- Job: a roof over a small drone's camera that tilts with it and shields it from twigs and fingers.
- Datum: the tilt axis, with the camera looking 8.5° up.
- The camera is 19.6 mm wide at the axis. Its flat top is 6.5 mm above the axis, measured square to the lens. The main case ends 5.5 mm behind the axis, where its top steps down by 0.8 mm. The lens ends 16.5 mm ahead.
- On each side a 3 mm brass sleeve passes through the hood on the axis and is screwed against the camera.
- The bracket's arms begin 12 mm to each side of the middle, with a soft bush between.
- The frame's top face is 7.2 mm above the axis, with an opening 24.6 mm wide for the camera. The opening narrows from 6 mm behind the axis and ends 15.2 mm behind it. The camera tilts from level to 30° up.
- No flight load; knocks only. 5,000 a year.

Since the sleeves clamp straight to the camera, no screw holds the hood tight, and it has to locate itself. Two fins under the roof do that. They stand on the camera's flat top and hook 0.6 mm down behind its case, so the hood turns with the camera and its holes line up for the sleeves.

I mould it in tough PA6 with 1.2 mm walls. It is 22 mm wide and 27 mm long, which leaves about 1 mm to each bracket arm for the bush and 1.3 mm to each side of the frame's opening.

One leg each side reaches down to the axis. It is 6.2 mm wide at the axis, round a 3.05 mm hole, in which the sleeve fits freely. Behind the legs the lower edge rises over the frame, and at 30° it lands there as the stop.

The mould parts along this lower edge, so the legs' rear edges lean 3.5°. Two side pins form the holes.

The model, in CadQuery:

```python
"""Hood."""

from math import acos, atan2, cos, degrees, hypot, radians, sin, tan
import cadquery as cq

TILT = 8.5
SLEEVE_D = 3
DRAFT, SHUT_OFF = 0.6, 3.5  # of moulded walls, and of the edges along which a mould's halves shut on each other
CAMERA_W = 19.6
CAMERA_SIDE = 19
CAMERA_BACK = 7.5
CAMERA_COVER = 2
AXIS_DROP = 3
HOOD_FRONT, HOOD_REAR, HOOD_TOP, HOOD_FALL, HOOD_WALL = -15, 12, 14.2, 1.1, 1.2
HOOD_FLAT, HOOD_CHAMFER, HOOD_EYE_R, HOOD_CROOK, HOOD_HEEL = 7.1, 3.5, 2.8, 9.5, 12.5
HOOD_HOLE, HOOD_FIN_X, HOOD_FIN_T = SLEEVE_D + 0.05, 3.5, 1
HOOD_IN = CAMERA_W / 2 + 0.02
HOOD_OUT = HOOD_IN + HOOD_WALL
SLOPE, SHUT_SLOPE = tan(radians(DRAFT)), tan(radians(SHUT_OFF))


def polar(r, angle, centre=(0, 0)):
    return centre[0] + r * cos(radians(angle)), centre[1] + r * sin(radians(angle))


def turned(point, angle):
    return polar(hypot(*point), degrees(atan2(point[1], point[0])) + angle)


def flipped(points):
    return [(-p[0], *p[1:]) for p in points]


def both_sides(half):
    """The whole outline from its half on the +x side."""
    return half + flipped(half[::-1])


def shape(points, plane):
    """A closed outline through corners (a, b) or (a, b, radius), the first of them sharp."""
    corners = [cq.Vector(*p[:2]) for p in points]
    outline = cq.Workplane(plane).moveTo(*points[0][:2])
    for k, p in enumerate(points[1:], 1):
        here = corners[k]
        if len(p) == 2:
            outline = outline.lineTo(here.x, here.y)
            continue
        back, on = (corners[k - 1] - here).normalized(), (corners[(k + 1) % len(points)] - here).normalized()
        r, half = p[2], acos(back.dot(on)) / 2
        start, end = here + back * (r / tan(half)), here + on * (r / tan(half))
        middle = here + (back + on).normalized() * (r / sin(half) - r)
        outline = outline.lineTo(start.x, start.y).threePointArc((middle.x, middle.y), (end.x, end.y))
    return outline.close()


def rib(profile, low, high, x=0):
    """A side profile (y, z) as a drafted wall about x; low and high are (half thickness, z)."""
    section = [(x - low[0], low[1]), (x + low[0], low[1]), (x + high[0], high[1]), (x - high[0], high[1])]
    wall = cq.Workplane("XZ").polyline(section).close().extrude(70, both=True)
    return cq.Workplane("YZ").polyline(profile).close().extrude(70, both=True).intersect(wall)


def hood_body(inset, past=0.0):
    """The hood's outside, or a surface that lies inset within it."""
    fall = HOOD_FALL / (HOOD_REAR - HOOD_FRONT)
    top, knee, foot = HOOD_TOP + fall * past - inset, HOOD_TOP + fall * past - HOOD_CHAMFER - 0.41 * inset, -8
    half = [
        (HOOD_OUT - inset - SLOPE * foot, foot),
        (HOOD_OUT - inset - SLOPE * knee, knee, 1.8 - inset),
        (HOOD_FLAT - 0.41 * inset, top, 1.8 - inset),
    ]
    run = HOOD_REAR - HOOD_FRONT + 2 * past
    front = cq.Plane(origin=(0, HOOD_FRONT - past, 0), xDir=(1, 0, 0), normal=(0, -1, 0))
    face = cq.Face.makeFromWires(shape(both_sides(half), front).val())
    return cq.Workplane(obj=cq.Solid.extrudeLinear(face, cq.Vector(0, run, -fall * run)))


def hood_edge():
    """The hood's lower edge in side view, from its peak round a leg to its heel."""
    r = HOOD_EYE_R
    crook = (r + SHUT_SLOPE * (HOOD_CROOK + r), HOOD_CROOK, 2)  # the leg's rear edge leans
    return [(HOOD_FRONT, HOOD_TOP - HOOD_WALL), (-11.3, 9.7), (-4.6, 7.9, 2), (-r, -r, 2.3), (r, -r, 2.3), crook, (HOOD_REAR, HOOD_HEEL)]


side = [(HOOD_FRONT, HOOD_TOP + 1), *hood_edge(), (HOOD_REAR, HOOD_TOP + 1)]
hood = (
    hood_body(0, 1)
    .cut(hood_body(HOOD_WALL, 2))
    .intersect(shape(side, "YZ").extrude(15, both=True))
)

# two fins stand on the camera's top and hook behind it: they key the hood and line up its holes
top, back, roof = CAMERA_SIDE / 2 - AXIS_DROP, CAMERA_BACK - CAMERA_COVER, HOOD_TOP - HOOD_FALL - HOOD_WALL / 2
seat = [turned(p, -TILT) for p in ((-2.8, top), (back, top), (back + 0.3, top - 0.6), (back + 1.3, top - 0.6))]
fin = [*seat, (seat[-1][0] + 0.5, roof), (seat[0][0] - 0.5, roof + 0.4)]
for way in (1, -1):
    hood = hood.union(rib(fin, (HOOD_FIN_T / 2 - 0.1, top - 2), (HOOD_FIN_T / 2, roof), way * HOOD_FIN_X))

# the pivot sleeves pass through the legs, and stand on the camera's metal case
hood = hood.cut(cq.Workplane("YZ").circle(HOOD_HOLE / 2).extrude(15, both=True))

result = hood
```
